- Swings a pump's cradle toward zero flow when oil at up to 350 bar is let in behind it.
- Datum: its axis, parallel to the shaft; x runs rearward from the pump's mounting face.
- It slides on a fixed, hardened post of 27.96 mm diameter, which feeds the oil. The post's tip is at x=136, and its root fillet starts at x=204.
- In front, a steel button on the cradle, its crown a crosswise cylinder of 20 mm radius, touches it along a line 21 to 24 mm long that passes within 2 mm of the axis, at x=125.9 at full flow and x=91.1 at the end of its travel, just past zero flow.
- Flow limiter: a hard wedge comes down from above, its toe at x=174.5, with a ramp rising forward at 40°. The toe moves from 31.5 to 17.8 mm above the axis and must hold the piston up to 16 mm forward of its full-flow place, against up to 7.5 kN.
- Room: barrel below and housing roof above, each 37.5 mm from the axis.
- The piston may turn on its post. 2,000 a year.

Here piston and cylinder change places: the post stands still and a cup slides over it. The 28 mm bore gives 616 mm² × 35 MPa = 21.6 kN, with 0.04 mm of play to seal.

The cup is 77 mm long with an 8 mm floor. At full flow the floor clears the post by 2 mm and the rim clears the fillet by 1 mm. At the other end of its travel 32 mm still sit on the post.

For the limiter I put a 40° cone round the outside. Being round, it meets the wedge however the piston turns. The wedge moves 13.75 mm, of which 0.2 mm is play, and the rest becomes 13.55 / tan 40° = 16.1 mm of piston travel. The cone starts at 71 mm across, 2 mm clear of barrel and roof.

Behind it the skirt is 3.5 mm thick. Even full pressure would make only 35 × (17.5² + 14²) / (17.5² − 14²) = 159 MPa there.

I turn it from 16MnCr5, case-harden it for the contacts at head and cone, grind it and hone the bore. A relief at the floor lets the hone run out.

CAD program (FreeCAD, mm):

```python
"""Servo piston. Its axis is z, which runs rearward from the front of the head; z=0 is the brief's x=125.9 at full flow."""

from math import cos, radians, sin, tan

import FreeCAD as App
import Part
from FreeCAD import Vector

STOP_X = 169
SWASH = 17
PIVOT_X = 93
SLIPPER_H = 15
RELIEF = 0.4
RELIEF_L = 6
SERVO_ARM = 109.5
BUTTON_H = 15
ROLL_R = 20
ROLL_Z = BUTTON_H - ROLL_R
SERVO_Z, SERVO_D, SERVO_HEAD_R, SERVO_SKIRT_R, SERVO_L, SERVO_FLOOR = SERVO_ARM, 28, 20, 17.5, 77, 8
CONE_R, CONE_ANGLE, CONE_RIM = 35.5, 40, 8
CONE_SLOPE = tan(radians(CONE_ANGLE))
STOP_TURNS = 11
WEDGE_TOE = 5.5
SET_PITCH = 1.25


def swung(z, arm, angle=SWASH):
    """Station of a point of the tilted cradle."""
    return PIVOT_X + z * cos(radians(angle)) + arm * sin(radians(angle))


SERVO_X = swung(ROLL_Z - SLIPPER_H, SERVO_ARM) + ROLL_R
STOP_TRAVEL = STOP_TURNS * SET_PITCH
STOP_TIP_Z = SERVO_Z + SERVO_SKIRT_R + STOP_TRAVEL + 0.3
CONE_START = STOP_X + WEDGE_TOE - (SERVO_Z + CONE_R - STOP_TIP_Z + 0.2) / CONE_SLOPE - SERVO_X
SERVO_PISTON = [(SERVO_HEAD_R - 2, 0), (SERVO_HEAD_R, 2), (SERVO_HEAD_R, CONE_START - 2 * CONE_RIM), (CONE_R, CONE_START - CONE_RIM), (CONE_R, CONE_START),
                (SERVO_SKIRT_R, CONE_START + (CONE_R - SERVO_SKIRT_R) / CONE_SLOPE), (SERVO_SKIRT_R, SERVO_L - 1), (SERVO_SKIRT_R - 1, SERVO_L)]
SERVO_RELIEF = (SERVO_D / 2 + RELIEF, SERVO_FLOOR, RELIEF_L)


def turned(outline):
    """Solid of revolution about z under an outline."""
    points = [(0, outline[0][1]), *outline, (0, outline[-1][1]), (0, outline[0][1])]
    profile = Part.Face(Part.makePolygon([Vector(r, 0, z) for r, z in points]))
    return profile.revolve(Vector(0, 0, 0), Vector(0, 0, 1), 360)


part = turned(SERVO_PISTON)
root, z, width = SERVO_RELIEF
part = part.cut(Part.makeCylinder(SERVO_D / 2, SERVO_L, Vector(0, 0, SERVO_FLOOR)))
part = part.cut(Part.makeCylinder(root, width, Vector(0, 0, z)))

result = part.removeSplitter()
Part.show(result)
```
